Between the cell holder's upright body and its cast base goes an adapter. The two parts are 5 mm apart, and the body must stand square on the beam.

Measured from the point under the beam where the base has its origin (x along the beam, y across, in mm):
- The body covers x -7.5 to 26.7 and y ±14.6. It has M3 threads, 8 deep, at (16.2, ±11.4), reached only from below.
- The base has a flat land, 66.5 x 42.5, centred at (3, 0), with M2.5 threads at (-26, 0) and (31.5, ±17), reached from above.
- The base's 10 mm drain lies at (-2.5, 0). Spilt sample must reach it, and a stirrer drive 16 mm wide should fit over it.
- Thumb-screw knobs begin at y 37.5 and y -52.

It is wetted by sample now and then and wiped with ethanol. 1,000 a year.

A flat part with a simple outline is cheapest cut from sheet. A 5 mm aluminium plate fills the gap exactly, so neither face needs machining. It is 67 x 43 mm with R 4 corners, just over the base's land, which leaves at least 4.5 mm from any screw's centre to the edge.

The two body screws come from below, where the plate lies flat on the base, so their heads must vanish. They get 90° countersinks 7 mm wide; the heads end 0.14 mm under the surface, and an M3 x 10 screw enters the body by about 5 mm. The three base screws go in from above through plain 2.9 mm holes, clear of the body.

One 20 mm hole, centred over the drain, lets spills through and takes the 16 mm stirrer drive. The laser cuts it and the outline. The small holes are drilled in a jig, which gives them truer walls. Black anodising stands wiping with ethanol and cuts reflections.

CAD program (OpenSCAD, mm):

```openscad
// Foot plate.

$fn = 96;

clear_m25 = 2.9;
clear_m3 = 3.4;
sink_d = 7;
foot_size = [67, 43];
foot_x = 3;
foot_t = 5;
foot_r = 4;
foot_screws = [[-26, 0], [31.5, -17], [31.5, 17]];
stir_x = -2.5;
stir_d = 20;
body_half = 14.6;
channel_half = 8.2;
wall_mid = (body_half + channel_half) / 2;
body_screw_x = 16.2;
body_screws = [for (y = [-wall_mid, wall_mid]) [body_screw_x, y]];
eps = 0.01;

module rounded_rectangle(size, r) {
    offset(r = r)
        square(size - 2 * [r, r], center = true);
}

module holes(places, d) {
    for (place = places)
        translate([place[0], place[1], -eps])
            cylinder(d = d, h = foot_t + 2 * eps);
}

module countersinks(places) {
    for (place = places)
        translate([place[0], place[1], -eps])
            cylinder(r1 = sink_d / 2 + eps, r2 = 0, h = sink_d / 2 + eps);
}

difference() {
    translate([foot_x, 0, 0])
        linear_extrude(height = foot_t)
            rounded_rectangle(foot_size, foot_r);

    holes([[stir_x, 0]], stir_d);
    holes(foot_screws, clear_m25);
    holes(body_screws, clear_m3);
    countersinks(body_screws);
}
```
